This part joins a monitor's head to its stand and lets the head turn from landscape to portrait. Take the pivot axis as datum, seen from behind.

The head has four M4 threads on a 100 mm square, in 12 mm bosses that stand 3 mm proud of its back. The pivot's stud has a neck 10.8 mm round with two flats 8 mm apart, and must turn with this part. A stack clamped by 780 N presses on it, and allows it 3 mm of thickness.

The stand has a flat lug, 20 mm wide and 3 mm thick, straight below the axis. Its outer face is 32 mm from the axis, and it reaches through this part's plane. The head turns a quarter turn anticlockwise from landscape and must stop firmly at both ends. Allow for a hand pushing with 30 N, 270 mm from the axis. The head weighs 3.1 kg. We build 100,000 a year.

Everything lies in one plane, so a flat blank does the whole job: S355 steel, 3 mm thick, pierced and blanked, tumbled and painted.

Four 4.5 mm holes take the M4 screws. The centre hole is 11 mm with flats 8.15 mm apart, which locks the stud to the plate.

The stops are the ends of a quarter-circle slot, from the left to the bottom. As the lug is flat, its inner face is 29 mm from the axis but its outer corners reach 33.5. The slot is 6.5 mm wide and runs from 28 to 34.4 mm, about 1 mm clear of both. Its ends are square, 12 x 20 mm, so the lug's side meets a straight edge. A hand's 8.1 N m makes 8.1/0.0305 = 266 N there; on 3 x 3 mm this is 30 MPa.

The outline is a 116 mm square with its sides curved in by 12 mm. It still leaves 9.5 mm of steel outside the slot's ends.

CAD program (FreeCAD, mm):

```python
"""Mounting plate."""

import math

import FreeCAD as App
import Part
from FreeCAD import Vector

M4_CLEAR = 4.5
PIVOT = 90
VESA = [(x, y) for x in (-50, 50) for y in (-50, 50)]  # VESA MIS-D 100 x 100, M4
PLATE_T = 3
NECK_CLEAR = 11
KEY_HOLE = (NECK_CLEAR, 8.15)
BRACKET_H = 64
LUG_W = 20
MOUNT_W = 116

ORIGIN = Vector(0, 0, 0)
Z = Vector(0, 0, 1)


def block(x, y):
    return Part.makeBox(x, y, PLATE_T, Vector(-x / 2, -y / 2, 0))


def fillet_upright(shape, r):
    edges = [e for e in shape.Edges if e.BoundBox.ZLength > PLATE_T / 2]
    return shape.makeFillet(r, edges)


def stop_slot(reach, t, first, last):
    """An arc for a bent lug to run in; its square ends are the stops."""
    middle = reach - t / 2 + 0.7
    inner, outer = middle - (t + 3.5) / 2, middle + (t + 3.5) / 2

    def polar(r, angle):
        return Vector(r * math.cos(math.radians(angle)), r * math.sin(math.radians(angle)), 0)

    half = (first + last) / 2
    outline = [
        Part.Arc(polar(outer, first), polar(outer, half), polar(outer, last)),
        Part.LineSegment(polar(outer, last), polar(inner, last)),
        Part.Arc(polar(inner, last), polar(inner, half), polar(inner, first)),
        Part.LineSegment(polar(inner, first), polar(outer, first)),
    ]
    wire = Part.Wire([curve.toShape() for curve in outline])
    arc = Part.Face(wire).extrude(Vector(0, 0, PLATE_T))
    end = fillet_upright(block(t + 9, LUG_W), 1.5)
    end = end.translated(Vector(reach - t / 2, 0, 0))
    ends = [end.rotated(ORIGIN, Z, angle) for angle in (first, last)]
    return arc.multiFuse(ends)


def double_d(d, flats):
    return Part.makeCylinder(d / 2, PLATE_T).common(block(flats, 2 * d))


scallop = Part.makeCylinder(70, PLATE_T, Vector(MOUNT_W, 0, 0))
scallops = [scallop.rotated(ORIGIN, Z, angle) for angle in (0, 90, 180, 270)]

mount = fillet_upright(block(MOUNT_W, MOUNT_W).cut(scallops), 8)
mount = mount.cut(double_d(*KEY_HOLE))
mount = mount.cut([Part.makeCylinder(M4_CLEAR / 2, PLATE_T, Vector(x, y, 0)) for x, y in VESA])
mount = mount.cut(stop_slot(BRACKET_H / 2, PLATE_T, 270 - PIVOT, 270))

result = mount.removeSplitter()
Part.show(result)
```
